A safety scanner with a field of 270 degrees looks out through a slot round a robot's nose, and this part closes the slot at the back with as little loss of view as possible. From the scanner's axis, the shell's 2 mm aluminium sides begin 197 mm to the rear, with inner faces at ±233 mm. Two frame posts, 30 mm square, stand at ±105 mm with their front faces 135 mm behind the axis. Above the ground, the bumper's top is at 154 mm and the slot's ceiling at 209 mm. Two mounting lugs, whose tops are at 162 mm, are welded to the part's back and carry the shell's front. 500 a year.

The view decides the shape. A straight wall just ahead of the posts, 133 mm behind the scanner, would cut the free field to about 239 degrees. I fold the wall to a blunt V instead: a flat 100 mm wide stands 69 mm behind the scanner, and both wings sweep back at 35 degrees to meet the shell's sides. The field is then about 260 degrees, limited only by the shell's edges, and the wings pass ahead of the posts.

It is 2 mm 5052 sheet like the shell, so the two can be welded together. Two bends of 35 degrees in a laser-cut strip make the whole part.

The strip is 67 mm high. Its top edge meets the ceiling at 209 mm. Its lower edge is at 142 mm, 12 mm below the bumper's top, so the seam between them can't be looked through. That also gives 20 mm of overlap with the lugs for their welds.

The part in FreeCAD (millimetres):

```python
"""Slot wall. The scanner's axis is at x = 0, y = -275; +y points to the rear, and z is the height above the ground."""

import math
import FreeCAD as App
import Part
from FreeCAD import Vector

WIDTH = 470
HALF_W = WIDTH / 2
SLOT_Z = 209
SHELL_T = 2
SLOT_Y, SLOT_SWEEP, SLOT_NOSE_X = -78, 35, 50
SLOT_WALL_Z = 142
SHELL_IN = HALF_W - SHELL_T
SLOT_NOSE_Y = SLOT_Y - (SHELL_IN - SLOT_NOSE_X) * math.tan(math.radians(SLOT_SWEEP))


def tan(angle):
    return math.tan(math.radians(angle))


def prism(face, low, high):
    """The face, drawn at z = 0, extruded between two heights."""
    return face.translated(Vector(0, 0, low)).extrude(Vector(0, 0, high - low))


def polygon(points, radii):
    """A closed outline; radii gives a radius for some of its corners, by their index."""
    corners = []
    for k, p in enumerate(points):
        if k not in radii:
            corners.append((p,))
            continue
        r = radii[k]
        back = (points[k - 1] - p).normalize()
        ahead = (points[(k + 1) % len(points)] - p).normalize()
        half = back.getAngle(ahead) / 2
        start = p + back * (r / math.tan(half))
        middle = p + (back + ahead).normalize() * (r / math.sin(half) - r)
        end = p + ahead * (r / math.tan(half))
        corners.append((start, middle, end))
    edges = []
    for corner, following in zip(corners, corners[1:] + corners[:1]):
        if len(corner) == 3:
            edges.append(Part.Arc(*corner).toShape())
        edges.append(Part.LineSegment(corner[-1], following[0]).toShape())
    return Part.Face(Part.Wire(edges))


def folded(points, t):
    """Section of a sheet that lies to the left of a line, bent at one thickness of inside radius."""
    line = [Vector(x, y, 0) for x, y in points]
    ways = [(b - a).normalize() for a, b in zip(line, line[1:])]
    lefts = [Vector(-w.y, w.x, 0) for w in (ways[0], *ways, ways[-1])]
    other = [p + (a + b) * (t / (1 + a.dot(b))) for p, a, b in zip(line, lefts, lefts[1:])]
    radii = {}
    for k in range(1, len(line) - 1):
        turns_left = ways[k - 1].cross(ways[k]).z > 0
        radii[k], radii[2 * len(line) - 1 - k] = (2 * t, t) if turns_left else (t, 2 * t)
    return polygon(line + other[::-1], radii)


def slot_line(x):
    """The V at the back of the lidar slot, out to x on each side."""
    end_y = SLOT_NOSE_Y + (x - SLOT_NOSE_X) * tan(SLOT_SWEEP)
    return [(-x, end_y), (-SLOT_NOSE_X, SLOT_NOSE_Y), (SLOT_NOSE_X, SLOT_NOSE_Y), (x, end_y)]


wall = prism(folded(slot_line(SHELL_IN), SHELL_T), SLOT_WALL_Z, SLOT_Z)

result = wall
Part.show(result)
```
